An encoder rides on the end of a servo motor's shaft. Its body must be kept from turning, yet follow the shaft as it moves endways with heat. Datum: the encoder's mounting face, mm.

- Encoder: Ø36.5, two M2.5 threads at ±14.5 on one diameter, Ø12 shaft in the middle.
- Housing: two posts with M3 threads at ±36, on the diameter at right angles to that. Their tops lie 4.3 in front of the mounting face, toward the motor.
- Endways movement: about 0.2.
- The encoder's angle must be adjustable by 4° either way at assembly, then locked.
- Any play in rotation is a position error.
- 5,000 a year, up to about 100 °C.

Thin strip is soft across its face and stiff in its plane, which is what the encoder needs. The arm is blanked from 0.3 mm hard 301 strip: it flexes endways by the 0.2 mm and resists turning.

The middle is a disc as large as the encoder, with a 22 mm bore round the shaft and two 2.7 mm holes for the M2.5 screws. Two wings, 16 mm wide, reach out to 41 mm. Each is cranked by 4 mm, which with the strip's thickness makes up the 4.3 mm to the posts. The bends have an inner radius of 1.2 mm, four times the thickness, since hard strip cracks in tight bends.

The wings have slots of 9 x 3.4 mm across their length. An M3 screw can move 3 mm each way in them, which at 36 mm is over 4.5°. Once tightened, the screws hold the arm by friction, without play.

CAD program (OpenSCAD, mm):

```openscad
// Torque arm. The encoder's mounting face lies at z = 0.3, on the disc's rear; the motor is toward -z.

$fn = 192;

ENCODER_D = 36.5;
ENCODER_HOLES = 14.5;
ARM_T = 0.3;
ARM_R = 1.2;
ARM_CRANK = 4;
ARM_CRANK_AT = 26;
ARM_W = 16;
ARM_REACH = 41;
ARM_BORE = 22;
ARM_HOLE = 2.7;
ARM_SLOT_W = 3.4;
ARM_SLOT_L = 9;
POST_AT = 36;

function reversed(points) = [for (i = [len(points) - 1 : -1 : 0]) points[i]];

// One wing's bent line, d above the middle of the sheet
function wing(d, r = ARM_R + ARM_T / 2) = concat(
    [for (a = [90 : -3.75 : 0])
        [ARM_CRANK_AT - r + (r + d) * cos(a), ARM_T / 2 - r + (r + d) * sin(a)]],
    [for (a = [180 : 3.75 : 270])
        [ARM_CRANK_AT + r + (r - d) * cos(a), ARM_T / 2 - ARM_CRANK + r + (r - d) * sin(a)]],
    [[ARM_REACH + 1, ARM_T / 2 - ARM_CRANK + d]]
);

function face_line(d) = concat([for (p = reversed(wing(d))) [-p[0], p[1]]], wing(d));

module torque_arm_plan(reach, slots_at) {
    difference() {
        union() {
            circle(d = ENCODER_D);
            offset(r = 2) square([2 * reach - 4, ARM_W - 4], center = true);
        }
        circle(d = ARM_BORE);
        for (y = [-ENCODER_HOLES, ENCODER_HOLES])
            translate([0, y]) circle(d = ARM_HOLE);
        // to set the commutation angle
        for (x = [-slots_at, slots_at])
            hull()
                for (y = [-1, 1])
                    translate([x, y * (ARM_SLOT_L - ARM_SLOT_W) / 2]) circle(d = ARM_SLOT_W);
    }
}

intersection() {
    rotate([90, 0, 0])
        linear_extrude(height = 2 * ENCODER_D, center = true)
            polygon(concat(face_line(ARM_T / 2), reversed(face_line(-ARM_T / 2))));
    linear_extrude(height = 4 * ARM_CRANK, center = true)
        torque_arm_plan(ARM_REACH, POST_AT);
}
```
